- This part passes a robot joint's output torque to a bracket.
- Measure along the output axis, outward from the case's front face, in mm.
- The steel output shaft has a 25-tooth spline, 5.9 over its tips and 5.3 at its roots, from 0.3 to 4.3. Its end takes an M2.5 × 6 screw with a 5 mm head.
- A fixed collar round the shaft, 12.4 across, stands 0.3 high.
- The bracket lies against this part at 2.8. It has a 12 mm hole on the axis, and is held by 2 mm thread-forming screws in twelve 1.6 holes on an 18.2 circle: four groups of three, 20 degrees apart.
- Loads: 1.7 N m at stall, in both directions, and 49 N hung from one screw.
- Indoors, dry. 10,000 a year.

The bracket's hole circle and the spline leave a disc with a hub. I mould it in PA6-GF30, because the mould's core then forms all 25 spline teeth at no extra step.

The disc is 24 across, which leaves about 2 mm outside the holes. At 2.2 thick its back stands 0.6 off the case and 0.3 off the collar.

A 2.2 mm disc alone would hold too little spline, so a hub 8.2 across and 3.6 high carries the socket on to a depth of 3.7 and passes through the bracket's 12 mm hole. About 3 mm of that depth bears fully after the lead-ins. At stall the flanks see 1,700 / 2.8 / (25 × 0.3 × 3) = 27 MPa.

The screw clamps a 1 mm floor above the shaft's end, with its head partly sunk in a 5.2 mm recess. Bracket screws must enter by less than 2.8 mm, or they reach the case.

The model, in CadQuery:

```python
"""Horn. Its back face lies on z = 0, and the hub points to +Z."""

import math
import cadquery as cq

DRAFT = 1
DISC_D, DISC_T, DISC_EDGE = 24, 2.2, 0.3
DISC_HOLE, DISC_PCD, DISC_HOLE_STEP = 1.6, 18.2, 20
HUB_D = 8.2
HUB_H = 3.6
HUB_EDGE = 0.6
HORN_FLOOR, HORN_SCREW_CLEAR, HORN_SCREW_ROOM = 1, 2.7, 5.2
SPLINE_TEETH, SPLINE_D, SPLINE_ROOT_D, SPLINE_LAND, SPLINE_DEPTH = 25, 5.9, 5.3, 0.14, 3.7  # the 25T spline of standard servos


def turned(points):
    """A solid of revolution about Z through (diameter, z) points."""
    profile = [(d / 2, z) for d, z in points]
    return cq.Workplane("XZ").polyline(profile).close().revolve(360, (0, 0), (0, 1))


def lead_in(d, z, way, size=0.3):
    """The chamfer at the mouth of a hole that runs from depth z in the direction way."""
    return turned([(0, z), (d + 2 * size, z), (d, z + way * size), (0, z + way * size)])


def polar(r, angle):
    return r * math.cos(math.radians(angle)), r * math.sin(math.radians(angle))


def spline(play=0):
    """The points of the 25T servo spline, with one tooth on +X."""
    step, land = 360 / SPLINE_TEETH, math.degrees(SPLINE_LAND / SPLINE_D)
    tooth = [(SPLINE_D, -land), (SPLINE_D, land), (SPLINE_ROOT_D, step / 2 - land), (SPLINE_ROOT_D, step / 2 + land)]
    return [polar((d + play) / 2, k * step + angle) for k in range(SPLINE_TEETH) for d, angle in tooth]


DISC_HOLES = [polar(DISC_PCD / 2, 90 * group + k * DISC_HOLE_STEP) for group in range(4) for k in (-1, 0, 1)]

top = DISC_T + HUB_H
slope = 2 * math.tan(math.radians(DRAFT))  # loss of diameter per mm of height

horn = turned([
    (0, 0),
    (DISC_D, 0),
    (DISC_D - slope * DISC_T, DISC_T),
    (HUB_D, DISC_T),
    (HUB_D - slope * HUB_H, top),
    (0, top),
])
horn = horn.edges().filter(lambda e: e.geomType() == "CIRCLE" and abs(e.Center().z - DISC_T) < 1e-3).fillet(DISC_EDGE)
horn = horn.edges(">Z").fillet(HUB_EDGE)
horn = horn.cut(cq.Workplane("XY").pushPoints(DISC_HOLES).circle(DISC_HOLE / 2).extrude(DISC_T))

# spline socket and screw seat
seat = SPLINE_DEPTH + HORN_FLOOR
horn = (
    horn.cut(cq.Workplane("XY").polyline(spline(0.01)).close().extrude(SPLINE_DEPTH))
    .cut(lead_in(SPLINE_ROOT_D - 0.1, 0, 1, size=0.45))
    .cut(cq.Workplane("XY").circle(HORN_SCREW_CLEAR / 2).extrude(top))
    .cut(cq.Workplane("XY").workplane(offset=seat).circle(HORN_SCREW_ROOM / 2).extrude(top - seat))
)

result = horn
```
